The flat deck of a cart-carrying robot has twelve spare fixing holes. Each stays closed until the user fits something there.

- Hole: 10 mm through, in 15 mm aluminium plate. On top it has a round seat, 38 mm across and 3 mm deep.
- Nothing may stand above the deck, since carts rest on it.
- A splash on the deck must not run through to the electronics below.
- The deck is wiped with alcohol, and shakes a little in driving.
- No tool or access from below when fitting. It may be removed from below with the deck off.
- The deck's paint must not be scratched.
- 720 a year.

A push-in plug needs some give to grip a plain hole, and must stand alcohol. Acetal stands alcohol, is softer than the painted plate and turns cleanly from rod, but a solid stem of it has too little give, as the sum below shows. So the give comes from an O-ring of EPDM, which stands alcohol too. At 720 a year a mould isn't needed, and a changed hole costs only a new lathe program.

The head is 37.5 mm across and 2 mm thick, so it lies 1 mm below the deck with 0.25 mm of gap round it.

The stem is 9.7 mm, so it slides into the hole, and an EPDM O-ring of 7.5 x 1.5 mm on it grips and seals. The O-ring's groove lies 4 to 6 mm below the head and is 7.6 mm across its floor. A 10 mm hole squeezes the O-ring by 20%, and one of 10.2 mm still by 13%, which seals out a splash. A 0.8 mm chamfer starts the stem by hand.

A solid stem of 10.08 mm, a press of 0.08 mm, would save the O-ring, but a hand can't push it home. Solid acetal (2800 MPa, Poisson's ratio 0.35) squeezed by 0.8% presses on the hole with 2800 x 0.008 / 0.65 = 34 MPa. Even if grooves leave only three rings, 3.2 mm long together, that takes about 700 N with a friction of 0.2; a thumb gives about 100 N. And in a drilled hole that comes out over 10.08 mm, the rings neither grip nor seal.

An O-ring of 70 Shore A, squeezed by 20%, presses with about 1 N on each mm of its length, 28 N in all. It goes in with a film of silicone grease, for a friction of about 0.2. Over a 45 degree chamfer at the hole's edge the push is then at most 28 x 1.2 / 0.8 = 42 N, which a thumb gives. Once home, the O-ring holds with 28 x 0.2 = about 6 N, and in a 10.2 mm hole with about 3 N; the plug of 4 g weighs 0.04 N.

The hole's upper edge needs that chamfer, 0.5 mm wide, so that it doesn't cut the O-ring. It is asked of the deck's designer, for all twelve holes. The model below shows the plug without its O-ring.

The stem is 8 mm long in a hole that is 12 mm deep under the seat. The last 4 mm guide a punch when the plug is pushed out from below.

The model, in build123d:

```python
"""Deck plug."""

from build123d import *

PLUG_D = 38
PLUG_T = 2
PLUG_STEM_D = 10
PLUG_GROOVE, PLUG_GROOVE_D = (-6, -4), 7.6  # for an EPDM O-ring 7.5 x 1.5, which grips and seals


def section(*corners):
    """Half section of a turned piece. Corners are (diameter, z), or (diameter, z, chamfer)."""
    points = []
    for k, corner in enumerate(corners):
        here = Vector(corner[0] / 2, corner[1])
        beside = [Vector(c[0] / 2, c[1]) for c in (corners[k - 1], corners[(k + 1) % len(corners)])]
        points += [here + (p - here).normalized() * corner[2] for p in beside] if len(corner) > 2 else [here]
    with BuildSketch(Plane.XZ) as half:
        with BuildLine():
            Polyline(points, close=True)
        make_face()
    return half.sketch


stem = PLUG_STEM_D - 0.3  # slides into its 10 mm hole
with BuildPart() as plug:
    z0, z1 = PLUG_GROOVE
    groove = [(stem, z0), (PLUG_GROOVE_D, z0), (PLUG_GROOVE_D, z1), (stem, z1)]
    revolve(section((0, -8), (stem, -8, 0.8), *groove, (stem, 0), (PLUG_D - 0.5, 0), (PLUG_D - 0.5, PLUG_T, 0.3), (0, PLUG_T)))

result = plug.part
```
